- Role: joins a telescopic arm's last profile to its guide blocks and to the belt that lifts it.
- Datum: the middle of the profile's rear face, level with the belt clamp. x is to the right, z up.
- Profile: 50 mm wide, in front. It has six M5 threads at x = ±14, z = 0 and ±42, and 6 mm dowel holes at x = 0, z = ±21.
- Guide blocks: two, 10 mm behind the datum, centred at z = ±95; each 57 mm long and 34 mm wide, M4 threads on a 26 mm square, 6 mm deep.
- Belt clamp: behind, centred at x = -60.5, 40 mm wide and 60 mm high, four M5 at ±13.5 and ±20 from its centre. A post of the same width and height, 22 mm thick, stands between plate and belt.
- Drag chain: passes 1 mm in front of the plate, from x = -25 to -55, so no screw head may stand out there.
- Load: 130 N belt pull in normal work.
- Environment: oil mist, constant reversing.
- 150 pieces a year.

Everything bolts to two parallel faces 10 mm apart, so this is a flat plate, milled from 6061-T6 in two set-ups and anodised.

The main body is as wide as the profile, 50 mm, and 270 mm long. That backs both guide blocks over their full length, with 11.5 mm beyond each.

The belt runs beside the arm, so a wing reaches out to x = -82.5. It is 64 mm high at its tip and widens to 114 mm at its root, where the belt's pull bends it with 130 N · 35.5 mm ≈ 4.6 N m. About the body's centreline the pull makes 130 N · 60.5 mm ≈ 8 N m, which the guide blocks take.

The block screws go in from the front, where the profile later covers them. Their heads are sunk 5 mm, which hides a 4 mm head and leaves 5 mm of plate to clamp.

Two 6 mm pins on the centreline place the profile. One of them is a diamond pin with a collar, and the plate has a recess for that collar.

The part in build123d (millimetres):

```python
"""Runner head plate. The origin is on the profile's long axis; the brief's datum lies at (0, 25, 800), with x and z the same way."""

import math
from dataclasses import dataclass, replace
from build123d import *

RIGHT, LEFT, BACK, FRONT, UP, DOWN = (Vector(v) for v in ((1, 0, 0), (-1, 0, 0), (0, 1, 0), (0, -1, 0), (0, 0, 1), (0, 0, -1)))
PITCH = {3: 0.5, 4: 0.7, 5: 0.8, 6: 1, 8: 1.25, 10: 1.5, 12: 1.75, 16: 2}
CLEARANCE = {3: 3.4, 4: 4.5, 5: 5.5, 6: 6.6, 8: 9, 10: 11, 12: 13.5, 16: 17.5}
WIDE_CLEARANCE = {5: 5.8, 6: 7}
COUNTERBORE = {4: 8, 5: 9.5, 6: 11, 8: 14.5, 10: 17.5, 12: 20}
SCREW_LENGTHS = (6, 8, 10, 12, 16, 20, 25, 30, 35, 40, 45, 50, 55, 60, 65, 70, 80, 90, 100, 110, 120, 130, 140)
LOCK_NUT = {3: (5.5, 2.4, 4), 4: (7, 3.2, 5), 5: (8, 4.7, 6.2)}  # ISO 10511: flats, hexagon's height, height
DOWEL_PRESS = 0.02
COLLAR_RECESS = (3, 2.2)
KICK_HOME = -15
KICK_RUN_OUT = 10
LIFT_RUN_OUT = 5
BUMPER = 25
SADDLE_TOP = 100
STAGE_LENGTH, STAGE_OVERRUN = 1132, SADDLE_TOP + BUMPER + LIFT_RUN_OUT
HEAD_BLOCKS, HEAD_LENGTH, HEAD_PITCH, FRONT_ANCHOR, REAR_ANCHOR_Z = (60, 250), 270, 42, 155, -30
BELT_BACK = 2.2
PULLEY_D = 49.6
PULLEY_WIDTH = 19
PULLEY_FLANGE = (54, 2)
PULLEY_GAP = 3
PULLEY_PLATE = (12, 46, 85, 25)  # thick, wide, long, pin from its end
ANCHOR_WIDTH = 40
ANCHOR_HEIGHT = 60
CLAMP_THICK = 8


@dataclass(frozen=True)
class Guide:
    """A profile rail and its ball block."""
    size: int
    names: tuple  # of the rail and the block
    rail: tuple  # width, height
    rail_screw: tuple  # thread, counterbore's depth
    block: tuple  # length, width, height over the rail's foot
    block_screw: tuple  # thread, pitch along, pitch across, depth
    grams: tuple  # a metre of rail, a block
    pitch: int = 60  # of the rail's holes


@dataclass(frozen=True)
class Gearing:
    """A frame size of servo motor and planetary reducer, with the pinion and rack that go with it."""
    size: int
    pilot: float
    bolts: tuple  # thread, circle
    shaft: tuple  # diameter, collar's end, pinion's length, centre thread
    key: tuple  # DIN 6885: width, keyway's depth in the hub
    length: float
    motor_face: tuple  # pilot, bolt circle, thread, shaft
    module: float
    teeth: int
    face: float
    hub: float
    rack: tuple  # face, height, screw

    @property
    def radius(self):
        return self.module * self.teeth / 2


@dataclass(frozen=True)
class Servo:
    joint: str
    gearing: Gearing
    watts: int
    torque: float
    ratio: int
    length: float
    grams: int
    speed: float
    brake: float = 0  # N m


@dataclass(frozen=True)
class Link:
    """A size of drag chain."""
    name: str
    width: float
    height: float
    side: float
    screw: int
    grams: int


GUIDE_15 = Guide(15, ("EGR15U", "EGH15CA"), (15, 12.5), (4, 5.3), (57, 34, 24), (4, 26, 26, 6), (1250, 150))
SMALL = Gearing(60, 40, (5, 52), (14, 5, 31, 5), (5, 2.3), 80, (50, 70, 4, 14), 1.5, 30, 15, 26, (20, 17, 5))
END_WASHER = 4
RUNNER_KICK = Servo("runner kick", SMALL, 200, 0.64, 8, 80, 820, 800)
RUNNER_LIFT = Servo("runner lift", SMALL, 400, 1.27, 7, 136, 1700, 1350, 1.6)
NARROW_LINK = Link("Narrow", 58, 28, 5, 4, 36)
LINK_PAD = 2
LIFT_CHAIN_RADIUS = 75


@dataclass(frozen=True)
class Arm:
    """One slide with its two-stage telescope. From the front: second stage, head plate, first stage, saddle."""
    name: str
    y: float
    stroke: float  # of the first stage; the tool goes twice as far
    guide: Guide
    kick: Servo
    lift: Servo
    first: tuple  # width, depth, wall
    second: tuple  # width, depth, wall, rear wall
    head: float
    foot_z: float
    rack_y: float  # the rack's back
    deck: tuple  # left, right, front, rear
    gusset_x: float
    notch_y: float
    kick_chain_x: float
    lift_chain: tuple  # y, links
    kick_stroke: float
    switch_y: float
    cap: float  # thickness of the first stage's end caps

    kick_end = property(lambda a: KICK_HOME + a.kick_stroke + KICK_RUN_OUT)
    top = property(lambda a: a.stroke + STAGE_OVERRUN)
    bottom = property(lambda a: a.top - STAGE_LENGTH)
    head_y = property(lambda a: a.second[1] / 2 + a.head)
    stage_y = property(lambda a: a.head_y + a.guide.block[2] + a.first[1] / 2)
    saddle_y = property(lambda a: 2 * a.stage_y - a.head_y)
    saddle_foot = property(lambda a: a.bottom + BUMPER + LIFT_RUN_OUT)
    belt_x = property(lambda a: -a.first[0] / 2 - PULLEY_PLATE[0] - PULLEY_GAP - (PULLEY_WIDTH + PULLEY_FLANGE[1]) / 2)
    post = property(lambda a: a.stage_y - a.head_y - PULLEY_D / 2 - BELT_BACK)
    reducer_x = property(lambda a: a.first[0] / 2 + 2 + END_WASHER + sum(a.lift.gearing.shaft[1:3]))
    pinion_y = property(lambda a: a.rack_y - a.lift.gearing.rack[1] + a.lift.gearing.module - a.lift.gearing.radius)
    chain_x = property(lambda a: -a.second[0] / 2 - LINK_PAD - NARROW_LINK.height / 2)
    notch_x = property(lambda a: a.chain_x - 2 * LIFT_CHAIN_RADIUS - LINK_PAD - NARROW_LINK.height / 2)


RUNNER = Arm("Runner", -200, 825, GUIDE_15, RUNNER_KICK, RUNNER_LIFT, (70, 50, 6), (50, 50, 4, 8), 10, -255, 95, (-450, 250, -25, 200), -95, 40, -406, (-5, 23), 1160, 12, 12)


def frame(origin, z, x=None):
    return Plane(origin, x_dir=x, z_dir=z).location


def front_plane(y):
    """Sketches in x and z, and extrudes to the front."""
    return Plane.XZ.offset(-y)


def about(size, middle=0):
    return middle - size / 2, middle + size / 2


def spaced(count, pitch, middle=0):
    return [middle + (k - (count - 1) / 2) * pitch for k in range(count)]


def drill(points, way, d, depth):
    """Holes from points on a face that looks along way."""
    with Locations(*(frame(p, way) for p in points)):
        Cylinder(d / 2, depth, align=(Align.CENTER, Align.CENTER, Align.MAX), mode=Mode.SUBTRACT)


def tap(points, way, m, depth, through=False, pitch=None):
    """A blind thread has three pitches of core hole under it."""
    pitch = pitch or PITCH[m]
    drill(points, way, m, depth)
    if not through:
        drill(points, way, round(m - pitch + 0.01, 1), depth + 3 * pitch)


def outline(plane, corners, holes=()):
    """A sketch through corners (u, v) or (u, v, radius)."""
    with BuildSketch() as sketch:
        for ring, mode in ((corners, Mode.ADD), *((h, Mode.SUBTRACT) for h in holes)):
            flat = [c[:2] for c in ring]
            turning = sum(a[0] * b[1] - a[1] * b[0] for a, b in zip(flat, flat[1:] + flat[:1]))
            Polygon(*(flat if turning > 0 else flat[::-1]), align=None, mode=mode)
            for u, v, radius in (c for c in ring if len(c) > 2):
                fillet(sketch.vertices().sort_by_distance((u, v, 0))[0], radius)
    return plane * sketch.sketch


def prism(plane, corners, amount, mode=Mode.ADD, holes=()):
    extrude(outline(plane, corners, holes), amount, dir=plane.z_dir, mode=mode)


@dataclass(frozen=True)
class Bolts:
    """A screwed joint: points on its face, and the way that the heads look."""
    m: int
    way: Vector
    points: list
    grip: float
    reach: float  # thread that the screws may use
    sunk: float = 0
    head: str = "Cap"
    wall: float = 0  # tapped right through a wall so thick
    nut: bool = False  # the wall is too thin for a thread, and has a lock nut behind it
    wide: bool = False  # ISO 273 coarse holes, for a long row

    @property
    def length(self):
        if self.nut:
            return min(n for n in SCREW_LENGTHS if n >= self.grip + self.wall + LOCK_NUT[self.m][2] + PITCH[self.m])
        return max(n for n in SCREW_LENGTHS if n <= self.grip - self.sunk + self.reach + 1e-6)

    @property
    def depth(self):
        return self.wall or math.ceil(self.length - self.grip + self.sunk + 2 * PITCH[self.m])

    def lifted(self, distance):
        return [Vector(p) + self.way * distance for p in self.points]

    def over(self, layer):
        return replace(self, points=self.lifted(-layer), grip=self.grip + layer)

    def at(self, *places):
        way = (places[0] * Pos(self.way)).position - places[0].position
        return replace(self, way=way, points=[(place * Pos(p)).position for place in places for p in self.points])

    def clear(self):
        drill(self.lifted(self.grip), self.way, (WIDE_CLEARANCE if self.wide else CLEARANCE)[self.m], self.grip)
        if self.sunk:
            drill(self.lifted(self.grip), self.way, COUNTERBORE[self.m], self.sunk)

    def tap(self):
        if self.nut:
            drill(self.points, self.way, CLEARANCE[self.m], self.wall)
        else:
            tap(self.points, self.way, self.m, self.depth, through=bool(self.wall))

    def threads(self):
        return [{"male": False, "d": self.m, "pitch": PITCH[self.m], "from": a, "to": b} for a, b in zip(self.lifted(0), self.lifted(-self.depth))]


@dataclass(frozen=True)
class Dowels:
    """A round pin that locates a joint and a diamond pin that clocks it: points on its face, and the way that the second piece comes from."""
    d: int
    length: int
    way: Vector
    points: list
    recessed: int = 1  # the side that takes the diamond pin's collar

    def at(self, *places):
        return replace(self, points=[(place * Pos(p)).position for place in places for p in self.points])

    def ream(self, side, depth):
        """side: 1 in the piece that comes on, -1 in the one that holds the pins."""
        drill(self.points, self.way * -side, self.d - DOWEL_PRESS * (side < 0), depth)
        if side == self.recessed:
            drill(self.points[1::2], self.way * -side, self.d + COLLAR_RECESS[0], COLLAR_RECESS[1])


def block_bolts(guide, grip):
    m, along, across, depth = guide.block_screw
    sunk = min(grip - (n - depth + 1) for n in SCREW_LENGTHS if grip - (n - depth + 1) >= m + 0.5)
    return Bolts(m, UP, [(x, y, guide.block[2]) for x in about(along) for y in about(across)], grip, depth - 1, sunk, wall=depth)


def anchor_places(arm):
    """Rear and front belt anchors, on the belt's inner face; y points to the plate that carries each."""
    return [frame((arm.belt_x, arm.stage_y + PULLEY_D / 2, REAR_ANCHOR_Z), UP, RIGHT), frame((arm.belt_x, arm.stage_y - PULLEY_D / 2, arm.top - FRONT_ANCHOR), UP, LEFT)]


def anchor_bolts(arm, plate):
    return Bolts(5, BACK, [(x, 0, z) for x in about(27) for z in about(40)], BELT_BACK + arm.post + plate, CLAMP_THICK + 3, 5.5, wall=CLAMP_THICK)


def head_blocks(arm):
    return [frame((0, arm.stage_y - arm.first[1] / 2, arm.top - z), FRONT, UP) for z in HEAD_BLOCKS]


def head_bolts(arm):
    wall = arm.second[3]
    return Bolts(5, BACK, [(x, arm.second[1] / 2, z) for x in about(arm.second[0] - 22) for z in spaced(3, HEAD_PITCH, arm.top - FRONT_ANCHOR)], arm.head, wall + 2, 5.5, wall=wall)


def head_dowels(arm):
    return Dowels(6, 16, FRONT, [(0, arm.second[1] / 2, z) for z in about(HEAD_PITCH, arm.top - FRONT_ANCHOR)], recessed=-1)


arm = RUNNER

half, wing = arm.second[0] / 2, arm.belt_x - ANCHOR_WIDTH / 2 - 2
low, high = about(HEAD_LENGTH, arm.top - FRONT_ANCHOR)
under, over = about(ANCHOR_HEIGHT + 4, arm.top - FRONT_ANCHOR)
corners = [(-half, low, 4), (half, low, 4), (half, high, 4), (-half, high, 4), (-half, over + 25, 10), (wing, over, 5), (wing, under, 5), (-half, under - 25, 10)]
with BuildPart() as part:
    prism(front_plane(arm.head_y), corners, arm.head)
    for bolts in (block_bolts(arm.guide, arm.head).at(*head_blocks(arm)), head_bolts(arm), anchor_bolts(arm, arm.head).at(anchor_places(arm)[1])):
        bolts.clear()
    head_dowels(arm).ream(-1, arm.head)

result = part.part
```
